This disc closes the dry nose section of an underwater vehicle against its flooded nose. Origin: middle of the wet face; x starboard, y up, z into the dry side; mm.

- Shell seat: bore 178.6 to z = 15, 176 H8 from z = 19 to 30, then a step in to 172. Four M4 screws enter radially at z = 8, on the diagonals.
- Wet side, M4: sensors (±18, 36), ballast (±36, −53), anode (−58, −48).
- M16 × 1.5 stems pass through at (0, 66) and (38, 57).
- Dry side: M4 for two 10 mm posts at (±72, 5); M3 for an earth tag at (55, 30) and for a board at (±40, 42.9), (−37.5, −42.9), (36.2, −42.9).
- Sea pressure 1.0 MPa, proof 1.5 MPa, salt water.
- 3 a year.

Pressure sets the thickness. With a 14 mm web held at its seat, radius 86.5, the middle sees 1.25 × 1.0 × (86.5/14)² = 48 MPa, and 72 in the proof test. That is easy for 6061-T6, which I turn from bar and drill in a jig. The web also leaves 2.7 mm of metal under the blind M4 holes.

A rim carries on to z = 30 and rests on the shell's step: 24.3 kN on a ring 1 mm wide is 45 MPa. Inside the rim the dish has a radius of 78, so the posts, which reach 77.2, stand clear.

The O-ring groove starts at z = 21, in the 176 bore. It is 2.8 deep for 3.5 mm cord, which is squeezed 20 %. On its way in the ring passes the wider front bore, and so the screw holes, without touching. The radial threads lie at z = 8, inside the web, where there is metal for them.

CAD program (CadQuery, mm):

```python
"""Nose bulkhead."""

import math
import cadquery as cq

HULL_R = 100
DIAGONALS = (45, 135, 225, 315)
BREAK = 0.5  # chamfer on edges and seams
PITCH = {3: 0.5, 4: 0.7, 5: 0.8, 8: 1.25}
BLIND = 9.2  # thread depth of the blind M3 and M4 holes
SEAL_PLAY = 0.06
GROOVE_DEEP, GROOVE_WIDE = 2.8, 4.7  # for 3.5 mm cord
BULKHEAD_X = 244
CONE_SCREW_X = 252
PLUG_LAND_R, PLUG_SEAL_R, PLUG_L, PLUG_GROOVE, PLUG_WEB, PLUG_DISH_R = 89.3, 88, 30, 21, 14, 78
WET_SOCKET_Z = 66
VALVE_AT = (38, 57)
NOSE_ANODE_AT = (-58, -48)
BRACKET_SCREWS = [(-18, 36), (18, 36)]
HOPPER_SCREWS = [(-36, -53), (36, -53)]
NOSE_EARTH_AT = (55, 30)
RAIL = 10
RAIL_Y = 72
BOARD_L = 95.89
BOARD_W = 90.17
BOARD_HOLES = [(a - BOARD_L / 2, b - BOARD_W / 2) for a, b in ((5.08, 5.08), (5.08, 85.09), (90.81, 7.62), (90.81, 81.28))]  # PC/104, from above, with the bus edge forward


def sin(angle):
    return math.sin(math.radians(angle))


def cos(angle):
    return math.cos(math.radians(angle))


def clock(angle, r):
    return r * sin(angle), r * cos(angle)


def radial(angle, r, z):
    """At a station: z points outward, at an angle from the top; x points aft."""
    return cq.Location(cq.Plane((*clock(angle, r), z), xDir=(0, 0, 1), normal=(*clock(angle, 1), 0)))


def facing(point, way):
    """At a point, with z pointing out of the face."""
    return cq.Location(cq.Plane(point, normal=way))


AHEAD = (0, 0, -1)


def turned(outline):
    """A solid turned about the z axis from a lathe section through points (r, z)."""
    return cq.Workplane("XZ").polyline(outline).close().revolve(360, (0, 0, 0), (0, 1, 0))


def groove(r0, r1, z, width):
    return turned([(r0, z), (r1, z), (r1, z + width), (r0, z + width)])


def tapped(d, depth=BLIND):
    """A blind thread below z = 0, with the core drill's run-out and point."""
    core, end = (d - PITCH[d]) / 2, depth + 1.6 * PITCH[d]
    return turned([(0, 0.5), (d / 2, 0.5), (d / 2, -depth), (core, -depth), (core, -end), (0, -end - 0.6 * core)]).val()


RAIL_ENDS = [(side * RAIL_Y, RAIL / 2) for side in (-1, 1)]
NOSE_BOARD = cq.Location(cq.Plane((0, 0, PLUG_WEB), xDir=(0, -1, 0), normal=(0, 0, 1)))
PLUG_OUTSIDE = [(0, 0), (PLUG_LAND_R - 0.6, 0), (PLUG_LAND_R - 0.1, BREAK), (PLUG_LAND_R - 0.1, 13), (PLUG_SEAL_R - SEAL_PLAY, 14.5), (PLUG_SEAL_R - SEAL_PLAY, PLUG_L - 1), (PLUG_SEAL_R - 1, PLUG_L)]
PLUG_INSIDE = [(0, PLUG_WEB), (PLUG_DISH_R, PLUG_WEB), (PLUG_DISH_R, PLUG_L - BREAK), (PLUG_DISH_R + BREAK, PLUG_L)]
PLUG_RIM_THREADS = [radial(a, PLUG_LAND_R - 0.1, CONE_SCREW_X - BULKHEAD_X) for a in DIAGONALS]
PLUG_WET_THREADS = [facing((*at, 0), AHEAD) for at in (*BRACKET_SCREWS, *HOPPER_SCREWS, NOSE_ANODE_AT)]
PLUG_PORTS = [(0, WET_SOCKET_Z), VALVE_AT]
PLUG_POST_THREADS = [cq.Location((*at, PLUG_WEB)) for at in RAIL_ENDS]
PLUG_BOARD_THREADS = [NOSE_BOARD * cq.Location((*at, 0)) for at in BOARD_HOLES]
PLUG_EARTH_THREAD = cq.Location((*NOSE_EARTH_AT, PLUG_WEB))
WET_THREAD = 16

bulkhead = turned(PLUG_OUTSIDE + PLUG_INSIDE[::-1])
bulkhead = bulkhead.cut(groove(PLUG_SEAL_R - GROOVE_DEEP, HULL_R, PLUG_GROOVE, GROOVE_WIDE))
m4, m3 = tapped(4), tapped(3)
for place in (*PLUG_RIM_THREADS, *PLUG_WET_THREADS, *PLUG_POST_THREADS):
    bulkhead = bulkhead.cut(m4.moved(place))
for place in (*PLUG_BOARD_THREADS, PLUG_EARTH_THREAD):
    bulkhead = bulkhead.cut(m3.moved(place))
bulkhead = bulkhead.cut(cq.Workplane("XY").pushPoints(PLUG_PORTS).circle(WET_THREAD / 2).extrude(PLUG_WEB))

result = bulkhead
```
